- The top of a mobile robot's cabinet. It closes the body and carries controls, aerials and a sensor housing.
- Datum: the arm's base axis; x forward.
- Body below: 996 × 596 mm with 18 mm corners, centred at x = −375. The deck may stand out up to 10 mm.
- Frame: M5 threads at y = ±275 with x = −810, −520, −230 and 60, and at y = ±150 with x = −850 and 100.
- Arm: its base, 226 mm across, is bolted through the deck to a steel seat, 200 × 240 mm (x × y) and centred at x = −15, with four M10 and two 8 mm pins on a 194 mm circle, the bolts at 45° to x and the pins at y = ±97. A hand must reach the arm's lowest board from below, through 120 mm.
- Controls: stop button (22 mm) at (9, −220), buttons (19 mm) at (16, 140) and (16, 205), key switches (19 mm) at (−800, −220) and (−800, −160).
- Aerials: 16 mm at (−505, ±122), 12 mm at (−432, 0). Arm cable gland: 20 mm at (−210, 0).
- Sensor housing: centred at (−680, 0), six M4 screws at ±135 and 0 by ±73, and a cable.
- 60 a year.

All these holes lie in one plane, so a flat laser-cut plate does the job without a bend. It is 1,000 × 600 mm with 20 mm corners and covers the body with 2 mm to spare on each side.

Thickness comes from the screws. The frame's M5 screws are countersunk to keep the top flat, and their cones go 2.85 mm deep. A 3 mm sheet would leave a knife edge under them; 5 mm leaves 2.15 mm. It also gives the sensor housing's M4 screws enough thread, so those six holes are tapped and need no nuts. In 5052 the plate weighs about 8 kg; in steel it would be about 23.

The arm's moment goes through the bolts into the steel seat, and the deck is only clamped between. Its holes for the bolts and for the 8 mm pins are therefore all 11 mm: the seat locates the arm, not the deck. The cable hole to the sensors is 30 mm and takes a grommet. The plate is powder-coated, except for its M4 threads, a 230 mm circle round the arm's axis on top, and 210 × 250 mm centred on the seat underneath: paint clamped there would creep and let the M10 bolts slacken.

The part in build123d (millimetres):

```python
"""Deck."""

from build123d import *

FOOT = dict(flange=220, thick=16, body=168, waist=133, neck=145, bolts=194, socket=52, boss=87, collar=176)
HAND_HOLE = 120             # through deck and seat: the arm's lowest board is changed from inside the cabinet
FRONT, REAR, WIDTH = 125, -875, 600     # ends of the deck from the arm's base axis
MID = (FRONT + REAR) / 2
DECK_THICK, DECK_ROUND = 5, 20
RAIL = 30
RAIL_IN = 10
RAIL_X, RAIL_Y = (FRONT - REAR) / 2 - RAIL_IN - RAIL / 2, WIDTH / 2 - RAIL_IN - RAIL / 2
SIDE_SCREWS, END_SCREWS = (-435, -145, 145, 435), (-150, 150)       # along the rails
STOP_AT, BUTTONS_AT, PUCK_AT = (9, -220), ((16, 140), (16, 205)), (-432, 0)
RELEASES_AT = ((-800, -220), (-800, -160))      # key switches that free the brakes of the wheels, and of the arm
AERIALS_AT = ((-505, -122), (-505, 122))
GLAND_AT = (-210, 0)        # for the arm's cable
PEDESTAL = (360, 156, 60)
PEDESTAL_X = -680
DECK_WAY = 30
THREADS = {3: (0.5, 3.4, 5.5), 4: (0.7, 4.5, 7), 5: (0.8, 5.5, 8.5), 6: (1, 6.6, 10), 8: (1.25, 9, 13), 10: (1.5, 11, 16)}
FLIP = Rot(180, 0, 0)


def outline(*corners):
    """Half section of a turned piece, from corners (diameter, z) or (diameter, z, chamfer)."""
    spots, points = [Vector(c[0] / 2, 0, c[1]) for c in corners], []
    for k, (corner, spot) in enumerate(zip(corners, spots)):
        near = (spots[k - 1], spots[(k + 1) % len(spots)])
        points += [spot + (other - spot).normalized() * corner[2] for other in near] if len(corner) > 2 else [spot]
    return Face(Wire.make_polygon(points))


def bolt_circle(screws, z, start=None, flip=False):
    """Places of (count, thread, length, circle); each looks along +z, or along -z if flipped."""
    count, circle = screws[0], screws[-1]
    start = 180 / count if start is None else start
    return [Rot(0, 0, start + k * 360 / count) * Pos(circle / 2, 0, z) * (FLIP if flip else Pos()) for k in range(count)]


def hole(places, *corners):
    """Cuts a hole of this section at each place, down its z."""
    with Locations(*places):
        add(Solid.revolve(outline((0, corners[0][1]), *corners), 360, Axis.Z), mode=Mode.SUBTRACT)


def drilled(places, across, depth):
    hole(places, (across, 0), (across, -depth), (0, -depth))


def cleared(places, thread, depth):
    drilled(places, THREADS[thread][1], depth)


def countersunk(places, thread, depth, sunk=0.0):
    top, clear = 2.24 * thread + 2 * sunk, THREADS[thread][1]
    hole(places, (top + 0.6, 0.3), (clear, (clear - top) / 2), (clear, -depth), (0, -depth))


def foot_bolts(z):
    return bolt_circle((4, FOOT["bolts"]), z)


def foot_dowels(z):
    """A round pin and a diamond pin stand in the arm's seat; the second leaves the holes' spacing free."""
    return bolt_circle((2, FOOT["bolts"]), z)


def rail_screws(z):
    """Down through deck and flanges into the rails."""
    return ([Pos(MID + x, side * RAIL_Y, z) for side in (-1, 1) for x in SIDE_SCREWS], [Pos(MID + side * RAIL_X, y, z) for side in (-1, 1) for y in END_SCREWS])


def pedestal_screws(z):
    return [Pos(x, side * (PEDESTAL[1] / 2 - 5), z) for x in (-135, 0, 135) for side in (-1, 1)]


with BuildPart() as deck:
    with BuildSketch():
        with Locations((MID, 0)):
            RectangleRounded(FRONT - REAR, WIDTH, DECK_ROUND)
        for spots, across in (([STOP_AT], 22.4), (BUTTONS_AT + RELEASES_AT, 19.2), (AERIALS_AT, 16.4), ([PUCK_AT], 12.4), ([GLAND_AT], 20.4), ([(PEDESTAL_X, 0)], DECK_WAY),
                              ([(0, 0)], HAND_HOLE)):
            with Locations(*spots):
                Circle(across / 2, mode=Mode.SUBTRACT)
    extrude(amount=DECK_THICK)
    cleared(foot_bolts(DECK_THICK) + foot_dowels(DECK_THICK), 10, DECK_THICK)
    countersunk(sum(rail_screws(DECK_THICK), []), 5, DECK_THICK)
    drilled([Pos(PEDESTAL_X, 0) * at for at in pedestal_screws(DECK_THICK)], 4, DECK_THICK)

result = deck.part
```
